- About 40 a year.
- Closes the open top of a long channel that holds a print head's jet modules, against sand dust and splashes. It comes off when a module is changed.
- Datum: the middle of the channel's top face.
- Channel: 58 mm wide outside, 42 inside, 750 long. Each end is closed by a plate 3 mm thick, whose top edge is level with the channel's.
- Threads in the channel's walls: M4, 10 deep, 25 mm to either side, at −330, 0 and +330 mm.
- The modules end 4 mm below the top face.
- On one side a beam's wall passes 33.7 mm from the centreline.
- No load but a hand's.

A flat top, no load and 40 a year ask for the simplest piece: a laser-cut rectangle of 5052 aluminium, painted, with no bends and no tooling. A folded rim would hang beside the channel and use up the little room at the beam.

The lid is 64 mm wide, 3 mm over the channel on each side, so that falling sand does not land on the joint. Toward the beam this leaves 1.7 mm. At 756 mm long it also covers the top edges of both end plates.

The sheet is 3 mm thick and flat underneath, so it keeps the full 4 mm to the modules. Six 4.5 mm holes match the threads. The corners are rounded by 2 mm. At this length the edges need deburring by hand.

The model, in FreeCAD:

```python
"""Carrier lid."""

import FreeCAD as App
import Part
from FreeCAD import Vector

CLEAR = {3: 3.4, 4: 4.5, 5: 5.5, 6: 6.6, 8: 9, 10: 11, 12: 13.5, 16: 17.5}
SIDES = (-1, 1)

THICK = 3.04
CARRIER_HALF = 29
CARRIER_WALL = 8
CARRIER_END = 375
CARRIER_IN = CARRIER_HALF - CARRIER_WALL
CARRIER_LID_SCREWS = [(side * (CARRIER_IN + CARRIER_WALL / 2), y) for side in SIDES for y in (-330, 0, 330)]

piece = Part.makeBox(
    2 * (CARRIER_HALF + 3),
    2 * (CARRIER_END + THICK),
    THICK,
    Vector(-CARRIER_HALF - 3, -CARRIER_END - THICK, 0),
)
piece = piece.makeFillet(2, [e for e in piece.Edges if e.BoundBox.ZLength > THICK / 2])

screws = [Part.makeCylinder(CLEAR[4] / 2, THICK + 2, Vector(x, y, -1)) for x, y in CARRIER_LID_SCREWS]
result = piece.cut(screws)
Part.show(result)
```
